- In a water-cooled RF generator, air rises at the front of the case and must be blown rearward over the power electronics. This part carries the two fans and stops air from returning round them.
- Measure from the front edge, upper face and middle of the aluminium plate that it stands on.
- The plate has M4 threads 13 mm behind its front edge, at the middle and 193 mm to each side.
- Side walls are 417 mm apart and go on after this part. Each has a cover nut, 7.9 mm across, that stands 2 mm inward, 62 mm up and 8.5 mm behind the plate's front edge. The top cover's underside is 75.9 mm above the plate.
- Fans: 60 x 60 x 25 mm, 65 g each, 57 mm opening, M4 holes on a 50 mm square. They must be replaceable from behind.
- A ribbon cable 20 mm wide crosses 150 mm right of the middle, about 71 mm up. It is laid in from above.
- Fans included, stay within 35 mm of the plate's front edge.
- A circuit board 150 mm wide, centred on the middle, starts 39 mm behind that edge. Its upper face is 11.6 mm above the plate.
- Air at 5 to 40 °C enters the unit. Make 600 a year.

A wall with one bent foot does the whole job: the foot takes the three plate screws and the wall takes the fans. It is 2 mm 5052 aluminium, laser cut, bent once and chromated.

The wall is 416 mm wide and 75.5 mm high. That leaves 0.5 mm at each side and 0.4 mm under the cover, so the side walls and the cover go on without rubbing. The side walls' nuts pass 0.5 mm behind the wall. The slits at the top and sides are 0.4 × 416 + 2 × 0.5 × 75.5 = 242 mm², and the ribbon's notch adds up to 28 × 8 = 224 mm². Together that is 9% of the fans' openings, which are 5100 mm².

The fans sit behind the wall, above the 22 mm foot, with centres 38 mm up and 110 mm apart. This keeps them 6 mm clear of the foot and leaves 50 mm between them, where a screwdriver reaches the middle foot screw. Their 57 mm holes match the fan openings.

A thread cut in 2 mm sheet would have under three turns of M4, so eight 5.4 mm holes take clinch nuts. The fan screws then go in from behind with one tool, before the partition is put on the plate.

The fans must be replaceable from behind, and as drawn the part misses this: in the built unit a fan can't be changed in place. The two lower inner screws are 13 mm up, and a 6 mm screwdriver blade in line with them would run 1.6 mm into the circuit board behind. The four lower clinch nuts must give way to pressed-in pins, 4 mm thick, that stand 5 mm out behind the wall and enter the fans' lower holes. With its two upper screws out, a fan then moves back off its pins, within the 39 - 29 = 10 mm before the board, and lifts out. The upper screws are 63 mm up, so a screwdriver with a 30 mm handle passes over the board if the parts on it stay below 63 - 15 = 48 mm above the plate.

Until that is changed, the partition comes out with its fans: with the unit unplugged and discharged, free the fans' leads and the ribbon, take out the three plate screws, slide the partition 22 mm forward so that its foot clears the side walls' nuts, and lift it.

The ribbon's notch, 28 x 8 mm, is open at the top, so the cable needn't be threaded through.

CAD program (OpenSCAD, mm):

```openscad
// Fan partition. x runs to the right from the middle, y up from the plate's
// upper face and z forward. z = 0 is the wall's front face, 2 mm behind the
// plate's front edge.

$fn = 96;

BODY_W = 424.5;
SHEET = 2;
COVER_T = 1.5;
BEND_R = 2;
COVER_PLAY = 0.25;
PAN_W = BODY_W - 2 * (COVER_T + COVER_PLAY + SHEET);
CLEAR_M4 = 4.5;
CLINCH_HOLE = 5.4;
PARTITION = [PAN_W - 1, 75.5];
PARTITION_SCREW_X = [-193, 0, 193];
FOOT = 22;
RIBBON_X = 150;
RIBBON_NOTCH = [28, 8];
FANS = [[-55, 38], [55, 38]];
FAN_PITCH = 50;
FAN_HOLE = 57;

eps = 0.01;

function arc(r, centre, from, to, steps = $fn / 4) =
    [for (i = [0 : steps]) let (a = from + (to - from) * i / steps)
        centre + r * [cos(a), sin(a)]];

module grid(dx, dy) {
    for (i = [-1, 1], j = [-1, 1])
        translate([i * dx / 2, j * dy / 2]) children();
}

// A hole down through a sheet whose top is at z = 0.
module hole(d) {
    translate([0, 0, -SHEET - eps]) cylinder(d = d, h = SHEET + 2 * eps);
}

// A wall in the xy plane with a foot toward -z.
module angle(size, screw_x = []) {
    bend = [SHEET + BEND_R, -SHEET - BEND_R];
    difference() {
        rotate([90, 0, 90])
            linear_extrude(size[0], center = true)
                polygon(concat(
                    arc(BEND_R + SHEET, bend, 180, 90),
                    [[size[1], 0], [size[1], -SHEET]],
                    arc(BEND_R, bend, 90, 180),
                    [[SHEET, -FOOT], [0, -FOOT]]
                ));
        for (x = screw_x)
            translate([x, 0, -FOOT / 2]) rotate([90, 0, 0]) hole(CLEAR_M4);
    }
}

difference() {
    angle(PARTITION, PARTITION_SCREW_X);
    for (fan = FANS)
        translate(fan) {
            hole(FAN_HOLE);
            grid(FAN_PITCH, FAN_PITCH) hole(CLINCH_HOLE);
        }
    translate([RIBBON_X - RIBBON_NOTCH[0] / 2, PARTITION[1] - RIBBON_NOTCH[1], -SHEET - eps])
        cube([RIBBON_NOTCH[0], RIBBON_NOTCH[1] + eps, SHEET + 2 * eps]);
}
```
